Two valves on top of a pump block blow gas and oil upward, and vents in the case roof above must not catch the splash. Design the shield between them.

Lengths run along the shaft from the line of the fixing screws; u runs across it from the shaft.
- Valve ports, 6 mm: at u = −12, 21 mm ahead of the screw line and 17.5 mm behind it. Their lift stops rise 5 mm above the block.
- Fixing: M4 screws at u = 21 and 29, on a flat seat 6 mm above the block.
- Vents, 8 mm: at u = −4 and −34, 4.5 mm ahead, about 35 mm above the block.
- Keep clear of a 10 mm tube at u = −22, 39 mm ahead, and a 16 mm pipe at u = 21, 31 mm behind.
- Gas must escape freely; oil reaches 80 °C. We need 3,000 a year.

The screws stand well to one side of the valves, so the shield is a roof on a single leg. It is 1 mm DC01, laser cut, with two bends on the brake. Oil protects the bare steel.

The 18 mm wide foot takes both screws. A riser at u = 11 lifts the roof's underside 12 mm above the seat, 18 mm above the block. That leaves about 13 mm over the lift stops, and gas escapes at the open edges.

The roof is 42 × 56 mm, from u = −36 to 6 and 28 mm to each side of the screw line. It covers both ports and stops short of the tube and the pipe. It also hides both vents from the jets. In plan the last 2 mm of the outer one lies beyond the roof, but a straight line to it from a port's rim meets the roof's height 18 mm up out of 35, at u = −15 − 23 × 18/35 = −27, well inside the edge at −36.

The model, in CadQuery:

```python
"""Splash baffle. x is u, y = 0 is the line of the fixing screws, and z = 0 is the seat, 6 mm above the block."""

import cadquery as cq

THIN = 1
PORT_U = 12
REED_SCREWS = (21, 29)
REED_END = 33

BAFFLE_FOOT = 18
BAFFLE_W = 56
BAFFLE_RISER = 11
BAFFLE_H = 12

# The bent sheet: foot, riser and top flange
BEND_IN = THIN
BEND_OUT = 2 * THIN
riser_back = BAFFLE_RISER - THIN / 2
riser_front = BAFFLE_RISER + THIN / 2
top = BAFFLE_H + THIN

sheet = (
    cq.Workplane("XZ")
    .moveTo(REED_END, 0)
    .lineTo(riser_back + BEND_OUT, 0)
    .tangentArcPoint((riser_back, BEND_OUT), relative=False)
    .lineTo(riser_back, BAFFLE_H - BEND_IN)
    .tangentArcPoint((riser_back - BEND_IN, BAFFLE_H), relative=False)
    .lineTo(0, BAFFLE_H)
    .lineTo(0, top)
    .lineTo(riser_front - BEND_OUT, top)
    .tangentArcPoint((riser_front, top - BEND_OUT), relative=False)
    .lineTo(riser_front, THIN + BEND_IN)
    .tangentArcPoint((riser_front + BEND_IN, THIN), relative=False)
    .lineTo(REED_END, THIN)
    .close()
    .extrude(BAFFLE_FOOT / 2, both=True)
)

baffle_roof = (
    cq.Workplane("XY", origin=(-PORT_U - 3, 0, BAFFLE_H))
    .rect(42, BAFFLE_W)
    .extrude(THIN)
    .edges("|Z")
    .fillet(3)
)

baffle = (
    sheet.union(baffle_roof)
    .copyWorkplane(cq.Workplane("XY", origin=(0, 0, THIN)))
    .pushPoints([(u, 0) for u in REED_SCREWS])
    .hole(2 * 2.25)
)

result = baffle
```
